This part holds a model plane by a loop of 1.2 mm cord pulling forward with 1 N, and must let it fly off when a pin is drawn. Measure aft from the shut pin's tip and up from the supporting block's top. The pin is 1.5 mm across, 41 mm long and lies fore and aft at 15 mm height. It is fixed in a slider 18 mm long, 12.4 mm wide and 12.4 mm high, centred 34.2 mm aft, which moves 14.3 mm aft. A servo lever works the slider from below, between 6 mm to starboard and 1.2 mm to port of centre. A 2 mm lid keeps the slider down. The block, 24 mm to starboard and 6 mm to port, runs from 6 to 88 mm and takes 2.2 mm screws at 70.5 and 81 mm, 1 mm to starboard. A cleat on it, from 76 to 88 mm, squares the part by its starboard side, 12.5 mm from centre. Spray; 20 a year.

The servo shouldn't feel the plane's pull, so a wall takes it. The loop drops into a 5 mm gap and bears forward on a face sloped at 45°, which pushes it up with about the same 1 N. The pin holds it down, with 4 mm of its tip in a 3 mm hole in that wall. Once the pin is drawn, the loop rides up the slope and out. At full stroke the tip clears the gap by 0.3 mm.

I mill it from spruce, light and easily pocketed, 110 x 25 x 22 mm, and varnish it. The slider's bay is 13 mm wide, 0.3 mm clear each side, and 32.7 mm long, so its end walls are the slider's stops. An 11 mm wall with a 2 mm hole guides the pin. The 6 mm floor is slotted for the lever along the whole bay and drilled for the two screws, and the lid drops between the side walls.

The part in FreeCAD (millimetres):

```python
"""Latch channel.

x points to port from the centre, y aft and z up from the block's top. The shut pin's tip lies at y = 162.
PIN_Z alone counts from PEDESTAL_H below the block's top.
"""

import math
import FreeCAD as App
import Part
from FreeCAD import Vector

SMALL_CLEAR = 2.4
END_PLAY = 0.2
PEDESTAL_H = 26
LATCH_Y = 202
LATCH_HORN_R, LATCH_SHUT, LATCH_SWING = 17, 20, 50  # shut, the horn leans forward by LATCH_SHUT
CHANNEL_Y, CHANNEL_W, CHANNEL_H, CHANNEL_IN, CHANNEL_FLOOR, CHANNEL_R = (152, 262), 25, 22, 13, 6, 2
CATCH_Y, LOOP_GAP_Y, LOOP_FLOOR, WALL_H, STOP_T = 160, (171, 176), 10, 19, 6  # the catch wall slopes 45 degrees, so that the loop rides out
CHANNEL_SCREW_X = -1
CHANNEL_SCREW_Y = (232.5, 243)
SLIDER_L = 18
PIN_Z = 41
PIN_HOLE_D = 2
CATCH_HOLE_D = 3
FORK_Y = LATCH_Y - LATCH_HORN_R * math.sin(math.radians(LATCH_SHUT))
PIN_STROKE = LATCH_Y - FORK_Y + LATCH_HORN_R * math.sin(math.radians(LATCH_SWING - LATCH_SHUT))
BAY_Y = (FORK_Y - SLIDER_L / 2 - END_PLAY, FORK_Y + SLIDER_L / 2 + PIN_STROKE + END_PLAY)


def extent(span):
    return span[1] - span[0]


def slab(x, y, z):
    """A box between three pairs of limits."""
    return Part.makeBox(extent(x), extent(y), extent(z), Vector(x[0], y[0], z[0]))


def patch(x, y, z, radius):
    """The outline of a rectangle between two pairs of limits, at height z, with round corners."""
    centres = [
        (x[1] - radius, y[0] + radius, 270),
        (x[1] - radius, y[1] - radius, 0),
        (x[0] + radius, y[1] - radius, 90),
        (x[0] + radius, y[0] + radius, 180),
    ]
    arcs = [Part.makeCircle(radius, Vector(cx, cy, z), Vector(0, 0, 1), a, a + 90) for cx, cy, a in centres]
    edges = []
    for i, arc in enumerate(arcs):
        before = arcs[i - 1]
        start = before.valueAt(before.LastParameter)
        end = arc.valueAt(arc.FirstParameter)
        edges += [Part.makeLine(start, end), arc]
    return Part.Wire(edges)


CHANNEL_SCREWS = [(CHANNEL_SCREW_X, y) for y in CHANNEL_SCREW_Y]
HORN_SLOT = ((-CHANNEL_IN / 2, 2), BAY_Y)
CHANNEL_BAYS = [((CHANNEL_Y[0] - 5, CATCH_Y), CHANNEL_FLOOR), (LOOP_GAP_Y, LOOP_FLOOR), (BAY_Y, CHANNEL_FLOOR), ((BAY_Y[1] + STOP_T, CHANNEL_Y[1] + 5), CHANNEL_FLOOR)]
SLOPE_RUN = WALL_H - LOOP_FLOOR

inside = (-CHANNEL_IN / 2, CHANNEL_IN / 2)
channel = slab((-CHANNEL_W / 2, CHANNEL_W / 2), CHANNEL_Y, (0, CHANNEL_H))
channel = channel.cut(slab(inside, CHANNEL_Y, (WALL_H, CHANNEL_H)))
for bay, floor in CHANNEL_BAYS:
    channel = channel.cut(Part.Face(patch(inside, bay, floor, CHANNEL_R)).extrude(Vector(0, 0, CHANNEL_H)))
channel = channel.removeSplitter()

sections = []
for z, run in ((LOOP_FLOOR, 0), (WALL_H, SLOPE_RUN)):
    sections.append(patch(inside, (LOOP_GAP_Y[0] - run, LOOP_GAP_Y[1]), z, CHANNEL_R))
channel = channel.cut(Part.makeLoft(sections, True, True)).removeSplitter()

channel = channel.cut(Part.Face(patch(*HORN_SLOT, 0, CHANNEL_R)).extrude(Vector(0, 0, CHANNEL_FLOOR)))
for x, y in CHANNEL_SCREWS:
    channel = channel.cut(Part.makeCylinder(SMALL_CLEAR / 2, CHANNEL_FLOOR, Vector(x, y, 0)))

pin = Vector(0, CATCH_Y, PIN_Z - PEDESTAL_H)
channel = channel.cut(Part.makeCylinder(CATCH_HOLE_D / 2, LOOP_GAP_Y[0] - CATCH_Y, pin, Vector(0, 1, 0)))
channel = channel.cut(Part.makeCylinder(PIN_HOLE_D / 2, BAY_Y[0] - CATCH_Y, pin, Vector(0, 1, 0)))

result = channel.removeSplitter()
Part.show(result)
```
